Turned by the lock, this piece works a switch's click, return and contacts, and insulates them (UL 94 V-0). z runs back from the switch's front; angles at OFF.

- Drive: spigot 8 mm, flats 5 mm apart, z 20–26.2.
- Return spring, inside 13 mm, z 19.4–25.2; lever, bore 12.6 mm, z 25.3–26.3. Its 3 mm arm at 268° rests on a dog here at radius 9.3–11.9; the spring's front leg takes the dog's other face, round 296°.
- Two 7 mm balls, 0° and 180°, z 31.2, centres moving from radius 12.3 to 9.6, one spring between them.
- Housing: radius 15.5; two humps at 25° and 205° push the balls in, and reach in to 13 beside them, z up to 33.5; stops reach in to 12.6, z up to 36.3, and meet faces 5 mm either side of 0°. Torque 2 N·m.
- Three contact springs, inside 3.8 mm, z 36–39.7, radius 8.5, at 80°, 192° and 297°.
- Contact plate: hole 7.7 mm, flats 5.7 mm apart, offset 0.4 mm toward 270°.
- Rear bearing: 7.6 mm, z 42.2–44.8.

100,000 a year.

Insulation and this many features in one piece point to injection moulding. Glass-filled nylon 6, V-0 grade, is stiff and slides well in grease. The mould parts at the rear face of a 2 mm disc, and two side cores form the balls' bore.

- A 12.6 mm hub, drafted forward, carries spring and lever; its socket has 0.2 mm of play on the spigot.
- Two arms, 10 mm wide, run out to radius 12.9, past the balls' centres at rest. Their bore widens from 7.05 mm in the middle to 7.3 mm at the ends, so the cores draw and the balls run free.
- A lobe to radius 15.2 meets the stops. It takes 2,000 / 13.1 = 153 N on 2.5 × 2 mm, or about 31 MPa.
- A rib backs the dog.
- Three pegs of 3.4 mm centre the contact springs on the disc.
- The shank, 7.6 mm with offset flats 5.6 mm apart, takes the contact plate one way round only and runs in the rear bearing. It is cored to keep its walls even.

CAD program (CadQuery, mm):

```python
"""Rotor."""

from math import cos, radians, sin, tan
import cadquery as cq

ON, START = 50, 75  # key angles from OFF
DRAFT, PLAY, EDGE = 1, 0.2, 0.4  # usual draft, running clearance and corner radius of castings and mouldings
SLOPE = tan(radians(DRAFT))
WALL = 2
PLUG_END = 20
SPIGOT_D = 8
SPIGOT_FLATS = 5
HUB_D, DISC_D, DISC_Z, DISC_END = 12.6, 24.4, 34, 36
ARM_W, ARM_R, ARM_Z, LOBE_R = 10, 12.9, 26.5, 15.2
DOG_X, DOG_END, DOG_Z, DOG_ANGLE = 9.3, 11.9, 18.8, 20
SHANK_D, SHANK_FLATS, SHANK_OFFSET, SHANK_BORE = 7.6, 5.6, 0.4, 2.8  # the flats are off centre: the contact goes on one way round only
SHANK_END = 44.3
PEG_D, PEG_END = 3.4, 38.6
BALL_Z = 31.2
BALL_BORE_MIDDLE, BALL_BORE_END = 7.05, 7.35  # drafted from the middle; the balls keep a moulded running fit up to the crests
LEVER_T = 1
LEVER_Z = 25.3
LEVER_ANGLE = 268
TAB_W = 3
COIL_Z = PLUG_END
POST_CIRCLE_R = 8.5
BATTERY, POST_SPREAD = 140, 112
POST_ANGLES = [BATTERY + i * POST_SPREAD for i in (-1, 0, 1)]  # starter, battery, ignition
PIP_LEADS = (START + 16, ON + 10, ON + 10)  # ignition closes at 33 degrees, as the detent snaps; starter at 66


def turned(x, y, angle):
    """The point (x, y), turned about the origin."""
    a = radians(angle)
    return (x * cos(a) - y * sin(a), x * sin(a) + y * cos(a))


PIP_PLACES = [turned(POST_CIRCLE_R, 0, post - lead) for post, lead in zip(POST_ANGLES, PIP_LEADS)]


def double_d(diameter, flats, offset=0):
    return cq.Sketch().circle(diameter / 2).push([(offset, 0)]).rect(flats, 2 * diameter, mode="i").reset()


def wedge(inner, outer, first, second):
    """Corners of what lies between two sides that run from inner to outer; a side is (angle of a radius, offset from it)."""
    corners = ((inner, *first), (outer, *first), (outer, *second), (inner, *second))
    return [turned(x, y, angle) for x, angle, y in corners]


disc_face = cq.Workplane("XY", origin=(0, 0, DISC_END))
lever_side = (LEVER_ANGLE, TAB_W / 2 - (DISC_END - LEVER_Z - LEVER_T) * SLOPE)
leg_side = (LEVER_ANGLE + DOG_ANGLE, TAB_W / 2 + (DISC_END - COIL_Z) * SLOPE)

# disc: seat of the contact springs; its lobe meets the end stops
lobe = (
    disc_face.circle(LOBE_R).extrude(DISC_Z - DISC_END)
    .intersect(
        cq.Workplane("XY", origin=(0, 0, DISC_Z))
        .box(LOBE_R + WALL, ARM_W, DISC_END - DISC_Z, centered=(False, True, False))
    )
)
disc = disc_face.circle(DISC_D / 2).extrude(DISC_Z - DISC_END).union(lobe)

# hub: carries the return spring and its lever
hub = disc_face.circle(HUB_D / 2).extrude(PLUG_END - DISC_END, taper=DRAFT)
rotor = (
    disc.union(hub)
    .edges(cq.selectors.BoxSelector(
        (-HUB_D, -HUB_D, DISC_Z - EDGE) if HUB_D < DISC_D / 2 else (-HUB_D / 2 - EDGE, -HUB_D / 2 - EDGE, DISC_Z - EDGE),
        (HUB_D / 2 + EDGE, HUB_D / 2 + EDGE, DISC_Z + EDGE),
        boundingbox=True,
    ))
    .fillet(2 * EDGE)
    .faces("<Z").edges().chamfer(EDGE)
)

# two arms hold the balls; a rib runs to the dog
arms = (
    disc_face.transformed(rotate=(0, 0, 90))
    .placeSketch(double_d(2 * ARM_R, ARM_W))
    .extrude(ARM_Z - DISC_END, taper=DRAFT)
)
rib = (
    disc_face.transformed(rotate=(0, 0, LEVER_ANGLE + DOG_ANGLE))
    .center((DOG_X + WALL / 2) / 2, 0)
    .rect(DOG_X + WALL / 2, WALL)
    .extrude(ARM_Z - DISC_END, taper=DRAFT)
)

# dog: the lever rests on one side, the return spring's front leg on the other
dog = (
    disc_face.polyline(wedge(DOG_X, DOG_END, lever_side, leg_side)).close()
    .extrude(DOG_Z - DISC_END, taper=DRAFT)
)

# shank: runs in the base; its flats guide the moving contact even while the springs are slack
shank = (
    disc_face.transformed(rotate=(0, 0, -90))
    .placeSketch(double_d(SHANK_D, SHANK_FLATS, SHANK_OFFSET))
    .extrude(SHANK_END - DISC_END, taper=DRAFT)
    .faces(">Z").edges().chamfer(EDGE)
)

# pegs: hold a spring behind each pip
pegs = disc_face.pushPoints(PIP_PLACES).circle(PEG_D / 2).extrude(PEG_END - DISC_END, taper=DRAFT)

shank_bore = (
    cq.Workplane("XY", origin=(0, -SHANK_OFFSET, SHANK_END))
    .circle(SHANK_BORE / 2)
    .extrude(DISC_END - SHANK_END, taper=DRAFT)
)

# socket for the plug's spigot
socket = (
    cq.Workplane("XY", origin=(0, 0, PLUG_END))
    .placeSketch(double_d(SPIGOT_D + PLAY, SPIGOT_FLATS + PLAY))
    .extrude(ARM_Z - PLUG_END, taper=DRAFT)
)

# bore through the rotor's arms
ball_bore = (
    cq.Workplane("XY", origin=(0, 0, BALL_Z))
    .polyline([
        (-LOBE_R, 0),
        (LOBE_R, 0),
        (LOBE_R, BALL_BORE_END / 2),
        (0, BALL_BORE_MIDDLE / 2),
        (-LOBE_R, BALL_BORE_END / 2),
    ])
    .close()
    .revolve(360, (0, 0), (1, 0))
)

result = (
    rotor.union(arms).union(rib).union(dog).union(shank).union(pegs)
    .cut(shank_bore).cut(socket).cut(ball_bore)
)
```
